Design the air duct from a robot vacuum's dust filter to its fan. 500,000 a year.

- Datum: fan axis on the chassis floor. Left, behind and up, in mm.
- Fan: round casing, 64 mm in diameter; 36 mm inlet facing up, at height 35.7. A foam ring, 50 outside, 38 inside and 4 thick, seals it.
- Filter: 110 × 34, upright, facing rearward; centre 102 left, 24.5 up; face 22 behind. A 4 mm foam gasket, 114 × 38, seals it, squeezed to about 2.8. The filter leaves upward with the bin.
- The bin's bay fills the space ahead of the filter from 36 left onward.
- The water tank's wall stands 38.9 behind.
- Ceiling at 55.5. A flat 1.6 mm ABS lid closes the duct.
- Screw holes in the floor, 3.2 mm: 31.7 behind, 43 and 146 left.
- Suction 2,000 Pa; fine dust.

Between filter and tank there is a slot 17 mm deep, and above the fan 20 mm of height. So the duct is a narrow well behind the filter that spreads into a shallow hood over the fan.

It is an ABS moulding with 1.6 mm walls, open on top so that the lid can be welded on. The well is 13.5 mm deep from front to back and goes down to the floor, which lets the whole filter breathe through a 104 × 28 mm window. Only this window and its seat need a slide.

The hood's underside lies 2.8 mm above the fan and squeezes the foam ring by 30 %; its hole is 38 mm. The filter's gasket gets the same squeeze.

Suction pulls on the rear wall with 0.002 × 142 × 53 = 15 N, which 1.6 mm carries easily. Two bosses in the well's floor take the screws from below.

The price of the slot is a tight turn from well to hood, about 200 mm². It costs some 375 Pa at 5 l/s.

The part in CadQuery (millimetres):

```python
"""Duct. x is forward, y to the left, z up; the origin is on the ground under the robot's centre. The brief's datum, the fan's axis on the chassis floor, is at (-82, -88, 18.5)."""

from math import cos, radians, tan
import cadquery as cq

THIN = 1.6
DRAFT = 0.6
BOSS = 6.0
PILOT = 2.5
SMALL_ROOT_R = 0.6
FLOOR_TOP = 18.5
FILTER_Y = 14.0
FILTER_Z = 43.0
FILTER_L = 110.0
FILTER_H = 34.0
DUCT_REAR, DUCT_FRONT, DUCT_LEFT, DUCT_HOOD_Z, DUCT_RIM, DUCT_SCREWS = -120.5, -107.0, 76.0, 57.0, 72.0, [(-113.7, -45), (-113.7, 58)]
FAN = (-82.0, -88.0)


def outline(points, z, narrow=0):
    """A closed wire at height z, moved inward by narrow. The points (x, y, radius) are rounded corners, counter-clockwise."""
    up = cq.Vector(0, 0, 1)
    corners = [cq.Vector(x, y, z) for x, y, _ in points]
    sides = [(b - a).normalized() for a, b in zip(corners, corners[1:] + corners[:1])]
    arcs = []
    for corner, (_, _, r), before, after in zip(corners, points, sides[-1:] + sides[:-1], sides):
        half = before.getAngle(after) / 2
        u, v = up.cross(before), up.cross(after)
        start = corner - before * (r * tan(half)) + u * narrow
        middle = corner + (after - before).normalized() * (r / cos(half) - r) + (u + v).normalized() * narrow
        end = corner + after * (r * tan(half)) + v * narrow
        arcs.append((start, middle, end))
    edges = []
    for arc, following in zip(arcs, arcs[1:] + arcs[:1]):
        edges += [cq.Edge.makeThreePointArc(*arc), cq.Edge.makeLine(arc[2], following[0])]
    return cq.Wire.assembleEdges(edges)


def prism(points, z0, z1):
    """The outline extruded from height z0 to z1, narrowing by the draft on its way."""
    narrow = abs(z1 - z0) * tan(radians(DRAFT))
    return cq.Workplane(obj=cq.Solid.makeLoft([outline(points, z0), outline(points, z1, narrow)], True))


def screw_cones(d, z0, z1):
    """A drafted peg at each screw, d wide at height z0."""
    height = z1 - z0
    cone = cq.Solid.makeCone(d / 2, d / 2 - height * tan(radians(DRAFT)), height)
    return cq.Workplane("XY", origin=(0, 0, z0)).pushPoints(DUCT_SCREWS).eachpoint(lambda loc: cone.moved(loc), True)


def filter_block(grow, x0, x1):
    """The filter's front view extruded from x0 to x1."""
    return (
        cq.Workplane("YZ", origin=(x0, FILTER_Y, FILTER_Z))
        .rect(FILTER_L + 2 * grow, FILTER_H + 2 * grow)
        .extrude(x1 - x0)
        .edges("|X")
        .fillet(max(3 + grow, 1))
    )


def duct_plan(inset):
    """The duct runs behind the bin and spreads over the fan."""
    rear, front, left, reach = DUCT_REAR + inset, DUCT_FRONT - inset, DUCT_LEFT - inset, 25 - inset
    return [
        (rear, left, 2.4 - inset),
        (rear, FAN[1] + 12 + inset * 0.27, 12 - inset),
        (FAN[0] - 17 + inset * 0.6, FAN[1] - reach, 12 - inset),
        (FAN[0] + reach, FAN[1] - reach, 22 - inset),
        (FAN[0] + reach, FAN[1] + reach + 7, 22 - inset),
        (front, FAN[1] + reach + 7, 1 + inset),
        (front, left, 2.4 - inset),
    ]


def duct_well(inset):
    rear, front, right, left = DUCT_REAR + inset, DUCT_FRONT - inset, FAN[1] + 22 + inset, DUCT_LEFT - inset
    r = 2.4 - inset
    return [(rear, right, r), (front, right, r), (front, left, r), (rear, left, r)]


def round_roots(body, z):
    """Rounds the inside corners that lie level at this height."""
    return body.edges().filter(lambda e: abs(e.Center().z - z) < 0.01).fillet(SMALL_ROOT_R)


def make_duct():
    duct = (
        prism(duct_plan(0), DUCT_RIM, DUCT_HOOD_Z)
        .union(prism(duct_well(0), DUCT_RIM, FLOOR_TOP))
        .union(filter_block(2.5, DUCT_FRONT - 1, DUCT_FRONT + 0.2))
    )
    duct = duct.cut(prism(duct_plan(THIN), DUCT_RIM, DUCT_HOOD_Z + THIN))
    duct = round_roots(duct, DUCT_HOOD_Z + THIN)
    duct = duct.cut(prism(duct_well(THIN), DUCT_RIM, FLOOR_TOP + THIN))
    duct = round_roots(duct, FLOOR_TOP + THIN)
    fan_hole = cq.Workplane("XY", origin=(FAN[0], FAN[1], DUCT_HOOD_Z)).circle(38 / 2).extrude(THIN)
    return (
        duct.union(screw_cones(BOSS, FLOOR_TOP + 1, FLOOR_TOP + 9.3))
        .cut(screw_cones(PILOT, FLOOR_TOP, FLOOR_TOP + 8.2))
        .cut(fan_hole)
        .cut(filter_block(-3, DUCT_FRONT - 2.6, DUCT_FRONT + 1))
    )


result = make_duct()
```
